- Purpose: shows the seller whether the beam of a counter balance is level.
- Datum: the beam's pivot line, with the beam level.
- Beam: a flat top 20 mm above the datum, with an upright hole 3 mm across and 8.5 mm deep.
- Scale mark: a 4 mm hole in a brass arch, centred 104.25 mm up. The arch's lower edge is 99.5 mm up, and its front face is 5.5 mm behind the pointer's axis.
- The tip should end just under the arch. It must be easy to read against the hole, yet not sharp to the finger.
- It tilts with the beam, 6° to the right and 4.7° to the left, and must touch nothing.
- Weight up here raises the beam's centre of gravity, so keep it to a few grams.
- Handled in a shop; 2,000 a year.

A long, thin needle gives the reading with little weight above the pivot. It is 42CrMo4 wire, supplied tempered so that it resists bending when knocked. The shank and tip are turned, the long taper is ground, and the needle is blackened to show against brass.

It stands 79 mm above the beam, which puts the tip 99 mm above the pivot and 0.5 mm under the arch. It tapers from 3.5 mm at the foot to 2.8 mm at 50 mm, then to a blunt 1 mm tip. That makes about 4 g.

The shank is 2.97 mm across and 7 mm long, for bonding into the 3 mm hole. The hole is 1.5 mm deeper, so the 3.5 mm shoulder seats on the beam and sets the height.

The model, in CadQuery:

```python
"""Pointer. Its origin is on the beam's flat top, 20 mm above the pivot line."""

import cadquery as cq

PLAY = 0.03
POINTER_L, POINTER_D, POINTER_TIP = 79, 3.5, 1
SHANK_D = 3
SHANK_L = 7
POINTER_SIDE = [(POINTER_TIP / 2, POINTER_L), (1.4, 50), (POINTER_D / 2, 0)]

shank = (SHANK_D - PLAY) / 2

pointer = (
    cq.Workplane("XZ")
    .polyline([(0, POINTER_L), *POINTER_SIDE, (shank, 0), (shank, -SHANK_L), (0, -SHANK_L)])
    .close()
    .revolve(360, (0, 0, 0), (0, 1, 0))
    .faces("<Z")
    .edges()
    .chamfer(0.4)
)

result = pointer
```
